- Two jobs in a robot arm's forearm: tie two servos together on their output faces, and keep four flat servo leads in place along the forearm's back.
- Datum: elbow axis and the servos' output faces. The wrist axis is 86 mm away.
- Servos: tail to tail, 20 mm wide, their tails 30 and 56 mm from the elbow axis. Each output face has four M2 threads, 12.5 and 27.5 mm from its axis, ±7.5 mm across.
- On each axis stands a 12 mm boss, 1 mm high, and a 20 mm horn turns 2.5 mm off the face.
- Leads: each 4.5 × 1.5 mm, centred 5 mm inward from the output faces and held by a 2.5 mm cable tie.
- Load: half of 1.96 N·m, about the elbow axis.
- 2,000 a year.

The leads need a shelf and the servos need a plate, and one bend gives both. The piece is laser-cut from 2 mm 5052-H32 with a single flange.

The flange is 20 mm wide and sits over the 26 mm gap between the servos' tails, 3 mm short of each. Its underside is level with their backs. It reaches 24 mm from the plate's outer face, past the lane of the leads.

From its tip runs a notch 13 mm deep that narrows from 7 to 2 mm. A 2.5 mm tie slips in and stops close to the root, then closes round the leads through the plate's 9 mm window. The tip's corners have a 2 mm radius, to spare the leads.

Slots 2 mm wide relieve both ends of the bend. They leave 16 mm of plate, where half the stall moment gives 980/(2 × 16²/6) = 11 MPa. Each end is cut to an 11 mm radius round boss and horn hub.

The model, in CadQuery:

```python
"""Guide plate. The forearm's horn-side plate, with a forked flange that keeps the leads between the servos.

The elbow axis is the y axis, and the servos' output faces lie at y = 20; x runs toward the wrist, z toward the forearm's back.
"""

import math

import cadquery as cq

SHEET, BEND_R = 2, 2
CLEAR = {2: 2.2, 2.5: 2.7, 3: 3.3, 4: 4.4}
SERVO_W = 20
SERVO_H = 40
SERVO_TOP = SERVO_H / 2
CASE_HOLES = [(x, y) for x in (12.5, 27.5) for y in (-7.5, 7.5)]
FOREARM = 86
CRADLE_R, WINDOW_D, TIE_HOLE = 11, 9, 3
GUIDE_L, GUIDE_REACH, GUIDE_NOTCH, GUIDE_TIE = 20, 24, (7, 13), 9


def forearm_plate():
    return (
        cq.Workplane("XZ", origin=(0, SERVO_TOP, 0))
        .pushPoints([(FOREARM / 2, 0)])
        .rect(FOREARM - 16, SERVO_W)
        .extrude(-SHEET)
        .pushPoints([(0, 0), (FOREARM, 0)])
        .circle(CRADLE_R)
        .cutBlind(-SHEET)
        .edges("|Y")
        .edges("<X or >X")
        .fillet(0.8)
        .pushPoints([(FOREARM / 2, 0)])
        .circle(WINDOW_D / 2)
        .cutBlind(-SHEET)
        .pushPoints(CASE_HOLES + [(FOREARM - x, y) for x, y in CASE_HOLES])
        .circle(CLEAR[2] / 2)
        .cutBlind(-SHEET)
    )


def bent_flange(tip):
    bend_y, bend_z = SERVO_TOP - BEND_R, SERVO_W / 2 - BEND_R  # bend centre
    outer_r = BEND_R + SHEET
    c = math.sqrt(0.5)
    return (
        cq.Workplane("YZ", origin=(FOREARM / 2, 0, 0))
        .moveTo(bend_y + BEND_R, bend_z)
        .lineTo(bend_y + outer_r, bend_z)
        .threePointArc((bend_y + outer_r * c, bend_z + outer_r * c), (bend_y, bend_z + outer_r))
        .lineTo(tip, bend_z + outer_r)
        .lineTo(tip, bend_z + BEND_R)
        .lineTo(bend_y, bend_z + BEND_R)
        .threePointArc((bend_y + BEND_R * c, bend_z + BEND_R * c), (bend_y + BEND_R, bend_z))
        .close()
        .extrude(GUIDE_L / 2, both=True)
    )


tip = SERVO_TOP + SHEET - GUIDE_REACH
relief_x = (GUIDE_L + SHEET) / 2

notch = (
    cq.Workplane("XY", origin=(FOREARM / 2, tip, SERVO_W / 2))
    .polyline([(-GUIDE_NOTCH[0] / 2, 0), (GUIDE_NOTCH[0] / 2, 0), (1, GUIDE_NOTCH[1]), (-1, GUIDE_NOTCH[1])])
    .close()
    .extrude(SHEET)
    .edges("|Z")
    .edges(">Y")
    .fillet(0.9)
)

plate = (
    forearm_plate()
    .pushPoints([(FOREARM / 2 - relief_x, SERVO_W / 2), (FOREARM / 2 + relief_x, SERVO_W / 2)])
    .slot2D(8, SHEET, 90)  # bend reliefs
    .cutBlind(-SHEET)
    .pushPoints([(FOREARM / 2, SERVO_W / 2)])
    .rect(GUIDE_L, 2 * BEND_R)
    .cutBlind(-SHEET)
    .union(bent_flange(tip))
    .cut(notch)
    .edges("|Z")
    .edges("<Y")
    .fillet(2)
    .pushPoints([(FOREARM / 2 - GUIDE_TIE, 0), (FOREARM / 2 + GUIDE_TIE, 0)])
    .circle(TIE_HOLE / 2)
    .cutBlind(-SHEET)
)

result = plate
```
